Ten small covers a year, for hand holes in the sloping nose of a robot's hull.

The hole is 56 × 104 mm, in a flat area of 118 × 152 mm. Take the cover's centre as datum, with u up the slope and v across. The hole runs from u = -22 to 34 and v = -52 to 52. The hull has four M4 threads at u = ±43, v = ±62, in closed-end inserts, sealed under their flanges, which stand 1.4 mm above the sheet.

A foam gasket 2 mm thick and 7 mm wide is stuck round the hole. The joint must keep out hose water, IP65, from -30 to +40 °C. The cover comes off for service with a hand key. It carries no load beyond a knock or a hand leaning on it.

A flat sheet does this job. I cut it from 3 mm 5052, which resists corrosion under paint and is stiff enough to press the foam between screws 86 and 124 mm apart.

The cover comes down on the insert flanges, so the gap is always 1.4 mm and the 2 mm foam is squeezed by 30%. Nobody can crush the gasket by overtightening.

At 100 × 144 mm it covers all four inserts with at least 7 mm beyond the screw centres, and stays inside the flat area. The corners are rounded to 4 mm so they don't catch gloves. The four holes are 4.5 mm, the normal clearance for M4. Everything is in one laser cut, with no bends or threads, so a lost cover is quick to replace.

The part in build123d (millimetres):

```python
"""Nose lid. x is u and y is v, from the cover's centre; z = 0 is the outside of the hull's sheet, so the cover's underside lies at z = 1.4."""

import math
from dataclasses import dataclass, field, replace
from build123d import *

CLEARANCE = {3: 3.4, 4: 4.5, 5: 5.5, 6: 6.6, 8: 9, 10: 11}
COUNTERBORE = {3: 6.5, 4: 8, 5: 10, 6: 11, 8: 14, 10: 17.5}
RIVET_NUTS = {4: (6, 9, 1.4, 14), 6: (9, 13, 2, 17)}  # body, flange, its thickness, length
CAP, BUTTON, SUNK, HEX, SET = "ISO4762", "ISO7380", "ISO10642", "ISO4017", "ISO4026"
SCREW_NAMES = {CAP: "Cap screw", BUTTON: "Button screw", SUNK: "Countersunk screw", HEX: "Hexagon bolt", SET: "Set screw"}
WAYS = {"+X": (1, 0, 0), "-X": (-1, 0, 0), "+Y": (0, 1, 0), "-Y": (0, -1, 0), "+Z": (0, 0, 1), "-Z": (0, 0, -1)}


def corners(u, v, about=(0, 0)):
    return [(about[0] + a * u, about[1] + b * v) for a in (1, -1) for b in (1, -1)]


def spot(axis, at, height):
    u, v = at
    return Vector({"X": (height, u, v), "Y": (u, height, v), "Z": (u, v, height)}[axis])


def facing(way, height=0, at=(0, 0), turn=0):
    """A place whose own z looks along way."""
    across = "+Y" if way[1] == "X" else "-X" if way == "+Y" else "+X"
    return Plane(spot(way[1], at, height), x_dir=WAYS[across], z_dir=WAYS[way]).location * Rot(0, 0, turn)


@dataclass
class Screws:
    """A set of like screws: their heads look along way and bear at seat, and they clamp the thickness grip."""
    kind: str
    d: int
    length: int
    way: str
    seat: float
    points: list
    grip: float
    strong: bool = False
    locked: bool = True
    frame: Location = field(default_factory=Location)

    def at(self, place):
        return replace(self, frame=place * self.frame)

    @property
    def places(self):
        return [self.frame * facing(self.way, self.seat, p) for p in self.points]

    @property
    def name(self):
        grade = " 12.9" if self.kind == CAP else " 10.9"
        return f"{SCREW_NAMES[self.kind]} M{self.d}x{self.length}" + grade * self.high_tensile + ", thread lock" * self.locked

    @property
    def high_tensile(self):
        """Such screws are coated with zinc flake; all others are stainless A2-70."""
        return self.strong or self.kind == CAP and self.d >= 8


LID_T = 3
NOSE_GAP = RIVET_NUTS[4][2]
NOSE_LID = (-50, 50, -72, 72, 4)
NOSE_SCREWS = Screws(BUTTON, 4, 16, "+Z", NOSE_GAP + LID_T, corners(43, 62), LID_T)


def outline(points):
    """A face from corners; a third number rounds that corner."""
    edges, ends = [], []
    for before, here, after in zip([points[-1], *points], points, [*points[1:], points[0]]):
        p = Vector(*here[:2])
        if len(here) < 3:
            ends.append((p, p))
            continue
        a, b = (Vector(*before[:2]) - p).normalized(), (Vector(*after[:2]) - p).normalized()
        half = math.acos(a.dot(b)) / 2
        leg = here[2] / math.tan(half)
        ends.append((p + a * leg, p + b * leg))
        edges.append(Edge.make_three_point_arc(p + a * leg, p + (a + b).normalized() * here[2] * (1 / math.sin(half) - 1), p + b * leg))
    edges += [Edge.make_line(a[1], b[0]) for a, b in zip(ends, [*ends[1:], ends[0]]) if (a[1] - b[0]).length > 1e-6]
    return upward(edges)


def upward(edges):
    face = Face(Wire.combine(edges, 1e-5)[0])
    return face if face.normal_at().Z > 0 else -face


def oblong(u0, u1, v0, v1, radius=0):
    return outline([(u, v, radius) if radius else (u, v) for u, v in ((u0, v0), (u1, v0), (u1, v1), (u0, v1))])


def pad(sketch, axis, start, end, mode=Mode.ADD):
    plane = {"X": Plane.YZ, "Y": Plane.XZ, "Z": Plane.XY}[axis]
    extrude(Pos(spot(axis, (0, 0), start)) * plane.location * sketch, end - start, dir=WAYS["+" + axis], mode=mode)


def section(profile):
    """Half the section of a turned profile, with its chamfers."""
    points = []
    for before, here, after in zip([profile[-1], *profile], profile, [*profile[1:], profile[0]]):
        p = Vector(here[0], 0, here[1])
        points += [p + (Vector(q[0], 0, q[1]) - p).normalized() * here[2] for q in (before, after)] if len(here) > 2 else [p]
    return Face(Wire.make_polygon(points))


def holes(profile, places):
    with Locations(*places):
        add(Solid.revolve(section(profile), 360, Axis.Z), mode=Mode.SUBTRACT)


def cleared(screws, sunk=0):
    """Clearance holes for a set of screws, countersunk for their heads or counterbored sunk deep."""
    r = CLEARANCE[screws.d] / 2
    if screws.kind == SUNK:
        mouth = [(0, 0), (1.12 * screws.d, 0), (r, r - 1.12 * screws.d)]
    elif sunk:
        mouth = [(0, sunk), (COUNTERBORE[screws.d] / 2, sunk), (COUNTERBORE[screws.d] / 2, 0), (r, 0)]
    else:
        mouth = [(0, 0), (r, 0)]
    holes([*mouth, (r, -screws.grip), (0, -screws.grip)], screws.places)


def flat_cover(sketch, *screw_sets):
    """A sheet under the heads of the first set of screws, as thick as they grip."""
    first = screw_sets[0]
    with BuildPart() as cover:
        pad(sketch, first.way[1], *sorted((first.seat, first.seat - first.grip * sum(WAYS[first.way]))))
        for screws in screw_sets:
            cleared(screws)
    return cover.part


result = flat_cover(oblong(*NOSE_LID), NOSE_SCREWS)
```
